When a rope is threaded into a robot's hoist, its end must find its own way round the sheave. This part leads it, and the running rope must not touch it.

- Datum: the sheave's axis; y toward the nose, z away from the wall.
- Sheave: 57 mm rim radius, 22 mm wide, between two cheeks 35 mm apart. The 10.5 mm rope runs at a radius of 50.
- The rope comes from the nose along the top, z = 50, and goes round the back to a pressing roller at 50 degrees below +y.
- Each cheek has two 6.5 mm holes, at (y, z) = (−40, −74) and (−24, −68). The cheeks are closed from both sides.
- Room: a bulkhead at y = −49 reaches up to z = −45. Above z = 33 the opening is 26 mm wide. The pressing roller's lever, a channel 30 mm wide inside, lies under the arc's end; it reaches back to y = −16 and turns on an 8 mm axle at (y, z) = (−6, −65).
- Load: a hand pushing the rope. Wet.
- 150 a year.

The shroud is an arc round the sheave with an inner radius of 58 mm. That clears the rim by 1 mm and the running rope, which reaches 55.3, by nearly 3. It starts at the top and covers 200 degrees round the back, ending 20 degrees before the pressing roller.

A flat tongue continues it 49 mm toward the nose, over the incoming rope. Lips 3 mm thick at its mouth keep the rope's end from straying sideways. Arc and tongue are 22 mm wide, to pass the 26 mm opening, and 12 mm thick from the foot up to the mouth. At 2.8 mm they would be too weak for a hand: a push of 5 N on the rope would lift the arc's top by about 20 mm, and 14 N would break it above the foot. At 12 mm, 20 N lift the top by about 2 mm. Where the arc keeps 2 mm off the bulkhead, it narrows to 6.5 mm; 20 N stress it there to 13 MPa, and PA12 bears 48. Past the foot it is only 2.8 mm thick, as the lever's axle lies only 0.5 mm outside it. So are the last 10 mm of the tongue, which the lips stiffen: that leaves fingers room at the grip of the screw that releases the pressing roller.

Below, a foot 34.6 mm wide fills the gap between the cheeks, 2 mm clear of the bulkhead. Two pegs of 6.4 mm on each side enter the cheeks' holes by about 7 mm. Closing the cheeks traps the part, without a screw, and two pegs stop it from turning. They are only 17 mm apart, so pegs of 6.2 mm, with 0.3 mm of play, would still let it turn by 1 degree each way. That would move the arc by 1.4 mm, onto the sheave's rim. With 6.4 mm the arc moves by 0.5 mm at most. Printing alone doesn't hold so small a play, so the pegs are printed 0.3 mm thicker and cut to size.

Arc, foot and opposed pegs would need a mould with slides. At 150 a year, printing in PA12 powder is cheaper, and that nylon doesn't mind water.

The model, in OpenSCAD:

```openscad
// Rope shroud. Leads a rope's end from the nose round the sheave to the pressing roller. Its pegs lie in both cheeks. Drawn with the brief's y and z as x and y; the sheave's axis is at (405, 165)

$fn = 96;

SHEAVE_Y = 405;
SHEAVE_Z = 165;
SHEAVE_R = 50;
CHEEK_GAP = 35;
ROPE_Z = SHEAVE_Z + SHEAVE_R;
SHROUD_R = 58;
SHROUD_END = 454;
SHROUD_PEGS = [[365, 91], [381, 97]];
SHROUD_PEG_HOLE = 6.5;

centre = [SHEAVE_Y, SHEAVE_Z];
half = CHEEK_GAP / 2 - 0.2;
outside = SHROUD_R + 2.8;
stiff = SHROUD_R + 12;
eps = 0.01;

function on_sheave(r, angle) = centre + r * [cos(angle), sin(angle)];

// An outline extruded from z0 to z1.
module prism(z0, z1) {
    translate([0, 0, z0]) linear_extrude(z1 - z0) children();
}

module block(x0, x1, y0, y1, z0, z1) {
    translate([x0, y0, z0]) cube([x1 - x0, y1 - y0, z1 - z0]);
}

// A round disc about the sheave's axis.
module disc(r, h) {
    translate(centre) cylinder(r = r, h = h, center = true, $fn = 360);
}

module bulkhead_clearance() {
    translate([330, 80]) square([150, 30]);
    hull() {
        polygon([[330, 80], [358, 80], [330, 122]]);
        translate([356, 120]) circle(2);
    }
}

module foot() {
    hull() {
        for (x = [361, 384]) translate([x, 88]) circle(3);
        polygon([[358, 88], [387, 116], [358, 134]]);
    }
}

module shroud() {
    difference() {
        union() {
            difference() {
                disc(stiff, 22);
                prism(-half, half) bulkhead_clearance();  // 2 mm off the bulkhead, and thin past the foot
            }
            disc(outside, 22);
            prism(-half, half) foot();
        }
        disc(SHROUD_R, 2 * (half + eps));
        prism(-half, half)
            polygon([centre, on_sheave(90, -70), on_sheave(120, 0), on_sheave(90, 90)]);
    }
    block(SHEAVE_Y, SHROUD_END, SHEAVE_Z + SHROUD_R, SHEAVE_Z + outside, -11, 11);
    block(SHEAVE_Y, SHROUD_END - 10, SHEAVE_Z + SHROUD_R, SHEAVE_Z + stiff, -11, 11);  // the lips stiffen the rest
    for (z = [-11, 8])
        block(SHROUD_END - 14, SHROUD_END, ROPE_Z - 2, SHEAVE_Z + outside, z, z + 3);
    for (peg = SHROUD_PEGS)
        translate(peg) cylinder(d = SHROUD_PEG_HOLE - 0.1, h = 2 * (half + 7), center = true);  // finished size: printed 0.3 mm thicker, and cut
}

shroud();
```
